This plate hangs a turning mast and its drive in an overhead carriage. Datum: turning axis, and the underside of two seat bars on which the plate's top locates.

- Opening 410 square; shims of 0.5 to 2.5 each side.
- Bars at x = ±185: M10 screws at y = ±60, 10 mm dowels at (185, 150) and (−185, −150).
- M16 screws through both x sides at y = −120, 0, 120, 16 down.
- Slewing ring below, 300 across: sixteen M10 on 275, first at 11.25°.
- Gearbox at x = −60: body 120, pilot 90, four M8 on 108 at 45°. It seats 17 above the ring's face, so that its pinion meets the ring's teeth.
- Cable grip: hole 64 at x = 40.
- Stop pin, M8, underneath at x = −180.
- Load: 4.4 kN, 2.2 kN m tilting, 540 N m turning.
- 20 a year.

Ring, gearbox and dowels must keep their places to each other, so all are cut in one solid plate, milled from both faces and then drilled in two sides. In 6061-T6 it weighs about 17 kg; steel would be 49 kg hanging from the ceiling. It is anodised.

The plate is 407 square, which leaves 1.5 each side for shims, and its corners are cut by 30 to clear the opening's welds. The rim is 50 thick: it keeps the ring flat and holds the M16 threads, 31 deep.

The gearbox can't sit on top, as its pinion would then miss most of the teeth. A pocket 246 across and 30 deep lowers it. With a 3 mm recess that centres the ring below, a 17 mm floor remains.

The pocket stays inside the ring's bolt circle, so those screws pass through the full rim. Seat-bar screws get M10 threads 24 deep.

The model, in CadQuery:

```python
"""Ring plate. The turning axis is x = y = 0. Heights count from the plate's underside; the seat bars lie on its top, z = 50."""

import cadquery as cq

TUBE_W = 50
PITCH = {8: 1.25, 10: 1.5, 16: 2}
CLEAR = {8: 9, 10: 11}
SHIM_T = 1.5  # every shim is picked from 0.5 to 2.5 to suit its painted weldment
INNER_Y = 230
CELL = 2 * INNER_Y - TUBE_W
SLEEVES = (-120, 0, 120)
PLATE_T, PLATE_EDGE, PLATE_PILOT, PLATE_CORNER = 50, 16, 3, 30
SEAT_BAR_W = 40
SEAT_BAR_SCREWS = (-60, 60)
SEAT_BAR_DOWEL = 150
SEAT_DOWEL_L = 30
SEAT_LINE = (CELL - SEAT_BAR_W) / 2
PLATE_W = CELL - 2 * SHIM_T
RING_D = 300
RING_OUTER_BOLTS = (275, 16, 11.25)
MODULE = 3
RING_TEETH = 60
PINION_TEETH = 20
PINION_X = -MODULE * (RING_TEETH - PINION_TEETH) / 2
RING_POCKET_D = 246
RING_POCKET = 30
CABLE_HOLE_X = 40
CABLE_HOLE_D = 64
THETA_STOP_R = 180
DOWEL_D = 10
GEARBOXES = {"turn": dict(pilot=90, circle=108)}
TURN_PILOT = GEARBOXES["turn"]["pilot"] + 0.05


def blind_taps(body, m, spots, plane, depth):
    """Threads, with the tap drill three pitches deeper."""
    pitch = PITCH[m]
    drill = round(m - pitch + 0.01, 1)
    for d, length in ((m, depth), (drill, depth + 3 * pitch)):
        body = body.cut(cq.Workplane(plane).pushPoints(spots).circle(d / 2).extrude(length))
    return body


size = GEARBOXES["turn"]
bolt_circle_d, bolt_count, first_bolt = RING_OUTER_BOLTS
top = cq.Workplane("XY", origin=(0, 0, PLATE_T))

part = (
    cq.Workplane("XY")
    .box(PLATE_W, PLATE_W, PLATE_T, centered=(True, True, False))
    .edges("|Z")
    .chamfer(PLATE_CORNER)
    .cut(cq.Workplane("XY").circle((RING_D + 0.1) / 2).extrude(PLATE_PILOT))
    .copyWorkplane(top)
    .pushPoints([(0, 0)])
    .hole(RING_POCKET_D, RING_POCKET)
    .pushPoints([(PINION_X, 0)])
    .hole(TURN_PILOT)
    .pushPoints([(CABLE_HOLE_X, 0)])
    .hole(CABLE_HOLE_D)
    .polarArray(bolt_circle_d / 2, first_bolt, 360, bolt_count)
    .hole(CLEAR[10])
    .pushPoints([(side * SEAT_LINE, side * SEAT_BAR_DOWEL) for side in (-1, 1)])
    .hole(DOWEL_D, SEAT_DOWEL_L / 2)
    .center(PINION_X, 0)
    .polarArray(size["circle"] / 2, 45, 360, 4)
    .hole(CLEAR[8])
)

part = blind_taps(part, 8, [(-THETA_STOP_R, 0)], cq.Plane.XY(), 15)
for side in (-1, 1):
    edge = cq.Plane(origin=(side * PLATE_W / 2, 0, PLATE_T - PLATE_EDGE), xDir=(0, 1, 0), normal=(-side, 0, 0))
    part = blind_taps(part, 16, [(y, 0) for y in SLEEVES], edge, 31)
    seat = cq.Plane(origin=(side * SEAT_LINE, 0, PLATE_T), xDir=(0, 1, 0), normal=(0, 0, -1))
    part = blind_taps(part, 10, [(y, 0) for y in SEAT_BAR_SCREWS], seat, 24)

result = part
```
